Low on each door of a tracked carrier, a bar has to carry the warning marking, a strip 300 long and 50 high, and survive boots and gravel. The door's skin is flat, upright and 6 mm thick. It has two 9 mm holes on a level line, 684 apart; their midpoint is the datum. M8 x 30 button-head screws go in from outside and take nuts, 9.2 high, behind the skin. Heads must not stand out where clothing can catch. Keep within 40 of the skin. Four to a vehicle, so 480 a year.

The marking needs a flat, stiff face, and the bar must take a kick over a span of 684 between its screws. I mill it from 6061-T6 bar, 740 x 58.

It is 20 thick over the middle 350, which holds the 300 mm marking with room at both ends, and where a kick bends it most. From there it slopes down to 15 at the ends. The whole side view is milled in one pass with the bar on edge.

At the screws 15 mm is enough. A counterbore of 18, 6 deep, sinks the 4.4 mm button head below the surface and leaves 9 mm under it. The M8 x 30 screw then passes 9 of bar and 6 of skin, and 15 mm remains for a 9.2 mm nut. The 58 width leaves 4 mm above and below the marking.

CAD program (CadQuery, mm):

```python
"""Warning bar."""

import cadquery as cq

WARNING = (740, 58, 20)
WARNING_SCREWS = 684
CLEAR = {3: 3.4, 4: 4.5, 5: 5.5, 6: 6.6, 8: 9, 10: 11, 12: 13.5, 16: 17.5}


def mirrored(half):
    """A closed outline from its right half."""
    return [*half, *[(-u, v) for u, v in reversed(half) if u]]


WARNING_END = WARNING[2] - 5

length, width, height = WARNING
bar = (
    cq.Workplane("XZ")
    .polyline(mirrored([(length / 2, 0), (length / 2, WARNING_END), (length / 2 - 50, WARNING_END), (length / 4 - 10, height)]))
    .close()
    .extrude(width / 2, both=True)
    .copyWorkplane(cq.Workplane("XY", origin=(0, 0, WARNING_END)))
    .rarray(WARNING_SCREWS, 1, 2, 1)
    .cboreHole(CLEAR[8], 18, 6)
)

result = bar
```
